Design the plate that joins a drill mast's saddle to its slewing ring. Everything is measured from the roll axis, with "up" as zero angle.

The ring's face is 270 across, with a spigot 140 across and 5 high. It has eight M16 threads, 30 deep, on a 225 circle, the first 22.5° from up; the bolts are M16 × 50. Behind the plate, two saddle walls stand 116 apart inside, 12 thick and 170 high. The finished saddle is 480 long: too tall for our mill, but the lathe swings it.

The plate must also end the roll at 67.5° each way, on two fixed shoulders level with the axis, between 190 and 200 out. The drive can push 6.5 kN m into them. A stuck string tips the joint with 16.7 kN m. We need 20 a year.

Bolts and tipping moment set the plate; the roll stop sets its outline. It is S355, laser-cut and 24 thick once faced, which leaves 26 of a 50 mm bolt in the ring's thread. The worst bolt sees 4 × 16.7 / (8 × 0.225) = 37 kN.

The disc is 276 across, 3 beyond the ring all round. A sector on top reaches out to about 212, with its sides 22.5° from up. At 67.5° of roll a side lies level and lands flat on a shoulder. The 6 mm corner rounding starts at about 206, outside the contact. There the drive pushes with 6.5 / 0.195 = 33 kN.

Welding pulls the plate out of flat, so the seat is faced on the lathe with the saddle complete. The same chucking cuts the 140 recess, 6 deep, so that the 5 mm spigot never bottoms. There is an 80 bore in the middle.

The part in OpenSCAD (millimetres):

```openscad
// Saddle flange. The slewing ring lies on its top; +y is up in the machine.

$fn = 192;
eps = 0.01;

CLEAR_16 = 17.5; // ISO 273 medium
ROLL_RANGE = 67.5;
SLEW_PCD = 225;
SLEW_BOLTS = 8;
SLEW_SPIGOT = 140;
SLEW_SPIGOT_L = 5;
ROLL_STOP_R = 215;
SADDLE_FLANGE_D = 276;
SADDLE_FLANGE_T = 24;
SADDLE_BORE = 80;
CORNER_R = 6;

function polar(r, angle) = [r * cos(angle), r * sin(angle)];

function ring_of(pcd, count, start = 0) =
    [for (k = [0 : count - 1]) polar(pcd / 2, start + 360 * k / count)];

module holes(d, points) {
    for (p = points)
        translate(p)
            circle(d = d);
}

SLEW_RING_HOLES = ring_of(SLEW_PCD, SLEW_BOLTS, 180 / SLEW_BOLTS);

module plate() {
    difference() {
        linear_extrude(height = SADDLE_FLANGE_T)
            difference() {
                union() {
                    circle(d = SADDLE_FLANGE_D);
                    offset(r = CORNER_R)
                        offset(delta = -CORNER_R)
                            polygon([
                                [0, 0],
                                polar(ROLL_STOP_R, ROLL_RANGE),
                                polar(ROLL_STOP_R, 180 - ROLL_RANGE)
                            ]);
                }
                holes(SADDLE_BORE, [[0, 0]]);
                holes(CLEAR_16, SLEW_RING_HOLES);
            }
        translate([0, 0, SADDLE_FLANGE_T - SLEW_SPIGOT_L - 1])
            cylinder(d = SLEW_SPIGOT, h = SLEW_SPIGOT_L + 1 + eps);
    }
}

plate();
```
